- In a 12 kV switchgear panel, it parts the live busbar space from the auxiliary terminals in front, and carries these. 1,800 a year.
- Datum: panel's middle (x), base (z), frame's front face (forward).
- Frame uprights: 4.9 mm holes at x = ±170, z = 1400 and 1545.
- Terminal rail: 250 mm long, at z = 1480, holes at x = ±105.
- Wires rise through a grommet for a 25 mm hole at x = 25, 78 mm forward.
- A removable 2 kg cover encloses the terminals. Inside, it spans x = ±185 and reaches 108.5 mm forward. Its top rests at z = 1590.5, with M5 screws at x = ±120, 17 mm forward. Its lower lip, 90 to 110 mm forward, tops out at z = 1360.
- The drive's plate below ends at z = 1361.5; the roof's lip above ends at z = 1590.5.
- Busbars start 190 mm behind the frame's face and need 120 mm of air.
- Dusty room, IP3X.

One sheet can be barrier, floor and cover support at once. It is 2 mm galvanised steel, cut by laser and bent forward twice, with no weld. The cover hides it, so it needs no paint.

The upright part fills the front from z = 1362 to 1590.5, between the drive's plate and the roof's lip. It lies on the uprights, so the busbars keep about 190 mm of air, less the few millimetres of the rivets' tails.

The lower flange reaches 100 mm forward. It laps the cover's lip by 10 mm with a 2 mm gap, which a 2.5 mm wire can't enter. Its 25 mm hole takes the grommet.

The upper flange is 30 mm deep and carries the cover's 2 kg. Two 6.4 mm holes take M5 clinch nuts, since 2 mm of sheet would give an M5 thread only 2.5 turns.

A width of 368 mm leaves 1 mm on each side inside the cover.

CAD program (OpenSCAD, mm):

```openscad
// Terminal wall. x = 0 is the panel's middle and y = 0 the frame's front face; forward is -y.
// z = 0 is the shelf's lower face, 1362 above the panel's base.

$fn = 96;

SHEET = 2;  // sheet thickness; it is bent at an inside radius of the same size
CLINCH_HOLE = 6.4;
RIVET_HOLE = 4.9;
UPRIGHT_X = 170;  // the line of holes in the uprights
// floor and top edge of the terminal space
SHELF_Z = 1362;
SHELF_OUT = 100;
HEADER_OUT = 30;
SHELF_HALF = 184;
TERMINAL_RIVET_Z = [1400, 1545];
DIN_Z = 1480;
DIN_RIVET_X = 105;
WIRE_HOLE = 25;
SHELF_GROMMET = [25, -78];
COVER_T = 1.5;
COVER_TOP = 1592;
COVER_SCREWS = [[-120, -17], [120, -17]];

top = COVER_TOP - COVER_T - SHELF_Z;  // upper face of the header
eps = 0.01;

// Block with its back face on y = 0, rounded at the outside bend radius.
module bend_block() {
    r = 2 * SHEET;
    offset(r = r) offset(delta = -r)
        translate([-2 * SHELF_OUT, 0]) square([2 * SHELF_OUT, top]);
}

// Section y, z: shelf, wall and header in one folded strip.
module section() {
    intersection() {
        difference() {
            bend_block();
            offset(delta = -SHEET) bend_block();
        }
        union() {
            translate([-SHELF_OUT, 0]) square([SHELF_OUT, top / 2]);
            translate([-HEADER_OUT, 0]) square([HEADER_OUT, top]);
        }
    }
}

// Holes up through a sheet whose lower face is at z.
module drill_level(z, points, d) {
    for (p = points)
        translate([p[0], p[1], z - eps])
            cylinder(d = d, h = SHEET + 2 * eps);
}

// Holes through the wall, at points x, z.
module drill_facing(points, d) {
    for (p = points)
        translate([p[0], eps, p[1]])
            rotate([90, 0, 0])
                cylinder(d = d, h = SHEET + 2 * eps);
}

difference() {
    rotate([90, 0, 90])
        linear_extrude(2 * SHELF_HALF, center = true)
            section();

    for (u = [-1, 1]) {
        drill_facing([for (z = TERMINAL_RIVET_Z) [u * UPRIGHT_X, z - SHELF_Z]], RIVET_HOLE);
        drill_facing([[u * DIN_RIVET_X, DIN_Z - SHELF_Z]], RIVET_HOLE);
    }
    drill_level(top - SHEET, COVER_SCREWS, CLINCH_HOLE);
    drill_level(0, [SHELF_GROMMET], WIRE_HOLE);
}
```
